A toy's lift drive needs a gear that also slips when the lift is forced. The datum is the face of the driven disc that it presses against; "behind" means away from the disc.

1. It is driven by a 12-tooth pinion, module 0.6, 20°, profile shift +0.3, at 16.2 mm between centres. The pinion's teeth reach from 0.2 mm in front of the datum to 5.0 mm behind it.
2. The disc has six radial ramps that stand 0.8 mm proud, with 35° flanks and 0.8 mm flats, from 4.8 to 7.6 mm radius.
3. A coil spring, 6.8 mm outside, pushes from behind with 39 N, and 45 N while slipping. Its far seat is 15.9 mm behind the datum and its working length is 12 mm.
4. It rides loose on a 3 mm steel shaft.
5. Torque at slip: up to 0.375 N m. The teeth must stay in mesh.
6. Greased, indoors. Yearly need: 100,000.

The centre distance and the pinion give 42 teeth, with a shift of -0.3 to balance the pinion's. The spring's seat leaves 3.9 mm for the thickness.

When the clutch slips, the gear rides back 0.8 mm. Its rear face is then 4.7 mm behind the disc, still within the pinion's 5.0 mm, so it stays in mesh over its full width.

The front face has six grooves that match the ramps with 0.04 mm to spare. The bore is 3.15 mm, so the gear slides and turns freely on the shaft.

At slip the teeth carry 0.375/0.0126 = 30 N, about 30/(3.9 × 0.6 × 0.36) = 36 MPa. That is close to what plain nylon stands once it has taken up moisture, so I use the 30% glass-filled grade. Teeth and grooves come straight from the injection mould.

The part in CadQuery (millimetres):

```python
"""Clutch gear. The face of the driven disc, the brief's datum, is at z = 6; behind is toward -z."""

import math
import cadquery as cq

AXLE = 3
PLAY = 0.15
SHIFT = 0.3
LIFT_M = 0.6
CLUTCH = 42
CLUTCH_X = (2.1, 6)
CLUTCH_TEETH, RAMP_DEPTH, RAMP_ANGLE = 6, 0.8, 35


def teeth(module, count, h0, h1, shift=0.0, backlash=0.14):
    """Involute teeth of 20 degrees about z, the first on +x."""
    pitch, rad = module * count / 2, math.radians(20)
    base, tip, root = pitch * math.cos(rad), pitch + module * (1 + min(shift, 0.2)), pitch - module * (1.25 - shift)
    roll = lambda r: math.tan(a := math.acos(min(base / r, 1))) - a
    half = lambda r: (math.pi / 2 + 2 * shift * math.tan(rad) - backlash / 2) / count + roll(pitch) - roll(r)
    foot = root + module / 4  # the root is rounded from here down
    middle, step = (base + tip) / 2, 2 * math.pi / count
    at = lambda r, a: (r * math.cos(a), r * math.sin(a))
    profile = cq.Workplane("XY", origin=(0, 0, h0)).moveTo(*at(foot, -half(base)))
    for a in (k * step for k in range(count)):
        profile = (
            profile.lineTo(*at(base, a - half(base)))
            .threePointArc(at(middle, a - half(middle)), at(tip, a - half(tip)))
            .lineTo(*at(tip, a + half(tip)))
            .threePointArc(at(middle, a + half(middle)), at(base, a + half(base)))
            .lineTo(*at(foot, a + half(base)))
            .threePointArc(at(root, a + step / 2), at(foot, a + step - half(base)))
        )
    return profile.close().extrude(h1 - h0)


def clutch_ramps(less=0.0):
    """The disc's ramps; a negative less enlarges them, to cut the gear's grooves."""
    root, tip = CLUTCH_X[1] + 0.3, CLUTCH_X[1] - RAMP_DEPTH
    wide = 0.4 + (root - tip) / math.tan(math.radians(RAMP_ANGLE))
    ramp = (
        cq.Workplane("YZ", origin=(4.8 + less, 0, 0))
        .polyline([(-wide, root), (-0.4, tip), (0.4, tip), (wide, root)])
        .close()
        .offset2D(-less, "intersection")
        .extrude(2.8 - 2 * less)
    )
    return [ramp.rotate((0, 0, 0), (0, 0, 1), 360 * k / CLUTCH_TEETH) for k in range(CLUTCH_TEETH)]


gear = teeth(LIFT_M, CLUTCH, *CLUTCH_X, -SHIFT)
for ramp in clutch_ramps(-0.04):
    gear = gear.cut(ramp)
gear = gear.cut(cq.Workplane("XY").circle((AXLE + PLAY) / 2).extrude(10))

result = gear
```
